Between a servo motor and its gearbox sits a shield that centres the two and holds the motor's thrust bearing. Zero is the gearbox's mounting face; plus is towards the motor.

- Gearbox: 56 mm bore, free to -32 mm, oil inside.
- Bearing: 47 mm outside, from -27.5 to -11.5 mm. Thrust 1.33 kN both ways, radial load 1.1 kN. A 38 mm nut holds its inner ring from -36.5 to -27.5 mm; it turns with the shaft, and the shield slides on over it.
- A retainer enters the same bore from the motor side. Its 78 mm flange starts at +6.2 mm and has four M4 threads on a 68 mm circle at 0 degrees.
- Motor body: end face at +4 mm, 100 mm bore, two M4 threads on a 110 mm circle at 45 and 225 degrees.
- Four 5 mm tie rods pass on a 130 mm circle.

The gearbox face covers everything inside the rods, so nothing may stand proud of zero. Both joints must be tight. 2,000 a year, in halls up to 40 °C.

Worm, bearing and stator all take their line from this part, so it is turned all over. A gravity die casting in A356 gives sound metal close to the final shape.

The nose is 55.97 mm across and reaches into the gearbox to hold the bearing near the worm. A 3.5 mm lip with a 41 mm bore stops the outer ring from moving towards the gearbox; the retainer stops it the other way. The wall round the bearing is 4.5 mm, and still about 3 mm under the O-ring's groove.

A 4 mm disc separates gearbox and motor. At 122 mm it passes inside the tie rods with 1.5 mm to spare. Behind it a 99.97 mm spigot, 7 mm long, centres the motor body and carries the second O-ring. All six M4 screws are countersunk from the gearbox side, as the mounting face lies over their heads.

The part in FreeCAD (millimetres):

```python
"""Front shield. Z points towards the motor; the gearbox's mounting face, the brief's zero, lies at Z = 85."""

import math
import FreeCAD as App
import Part
from FreeCAD import Vector

SLIP = 0.03  # play of a spigot, on the diameter
RING_SINK, RING_GROOVE_W = 3.1, 2.7  # groove of a 2 mm O-ring, under the bore's diameter: squeezed 22%, filled 75%
CLEAR = {3: 3.4, 4: 4.5, 5: 5.5, 6: 6.6}
FLANGE_BACK = 85
NOSE_D = 56
B3005 = (25, 47, 16)
BODY_X = 89
STATOR_D = 100
NOSE_X, NOSE_RING_X, FRONT_BEARING_X, ABUTMENT_D, SHIELD_FLOOR, SPIGOT_L, DISC_D, SHIELD_SCREW_CIRCLE = 54, 70, 57.5, 41, 91, 7, 122, 110
RETAINER_CIRCLE = 68


def polar(radius, degrees):
    return radius * math.cos(math.radians(degrees)), radius * math.sin(math.radians(degrees))


def circle_of(diameter, count, start=0):
    return [polar(diameter / 2, start + 360 * k / count) for k in range(count)]


def broken(corners):
    """Corners (diameter, z) or (diameter, z, chamfer) of a turned outline, as plain points (diameter, z)."""
    points = []
    for k, (d, z, *cut) in enumerate(corners):
        for other in (corners[k - 1], corners[(k + 1) % len(corners)]) if cut else ():
            part = cut[0] / math.hypot((other[0] - d) / 2, other[1] - z)
            points.append((d + (other[0] - d) * part, z + (other[1] - z) * part))
        points += [] if cut else [(d, z)]
    return points


def half_section(corners):
    """The face to revolve about Z, with chamfered corners."""
    points = [Vector(d / 2, 0, z) for d, z in broken(corners)]
    return Part.Face(Part.makePolygon(points + points[:1]))


def ring_groove(bore, middle):
    """The section of an O-ring's groove in a spigot that goes into this bore."""
    start, end = middle - RING_GROOVE_W / 2, middle + RING_GROOVE_W / 2
    return half_section([(bore - RING_SINK, start), (bore + 1, start), (bore + 1, end), (bore - RING_SINK, end)])


def turned(section):
    return section.revolve(Vector(0, 0, 0), Vector(0, 0, 1), 360)


SHIELD_SCREWS = circle_of(SHIELD_SCREW_CIRCLE, 2, 45)  # two at each end make the motor a closed unit before it meets the gearbox
SHIELD_END = BODY_X + SPIGOT_L
FRONT_RING_X = BODY_X + SPIGOT_L / 2
RETAINER_SCREWS = circle_of(RETAINER_CIRCLE, 4)
SUNK_HEAD = 9  # ISO 10642 M4
FRONT_SHIELD_OUTSIDE = [(NOSE_D - SLIP, NOSE_X, 1), (NOSE_D - SLIP, FLANGE_BACK), (DISC_D, FLANGE_BACK, 0.4), (DISC_D, BODY_X, 0.4), (STATOR_D - SLIP, BODY_X), (STATOR_D - SLIP, SHIELD_END, 0.6)]
FRONT_SHIELD_INSIDE = [(92, SHIELD_END), (88, SHIELD_FLOOR), (B3005[1], SHIELD_FLOOR, 1), (B3005[1], FRONT_BEARING_X), (ABUTMENT_D, FRONT_BEARING_X), (ABUTMENT_D, NOSE_X)]

shield = turned(half_section(FRONT_SHIELD_OUTSIDE + FRONT_SHIELD_INSIDE))
for bore, middle in ((NOSE_D, NOSE_RING_X), (STATOR_D, FRONT_RING_X)):
    shield = shield.cut(turned(ring_groove(bore, middle)))
for x, y in SHIELD_SCREWS + RETAINER_SCREWS:
    base = Vector(x, y, FLANGE_BACK)
    hole = Part.makeCylinder(CLEAR[4] / 2, SHIELD_FLOOR - FLANGE_BACK, base)
    sink = Part.makeCone(SUNK_HEAD / 2, CLEAR[4] / 2, (SUNK_HEAD - CLEAR[4]) / 2, base)
    shield = shield.cut(hole).cut(sink)

result = shield.removeSplitter()
Part.show(result)
```
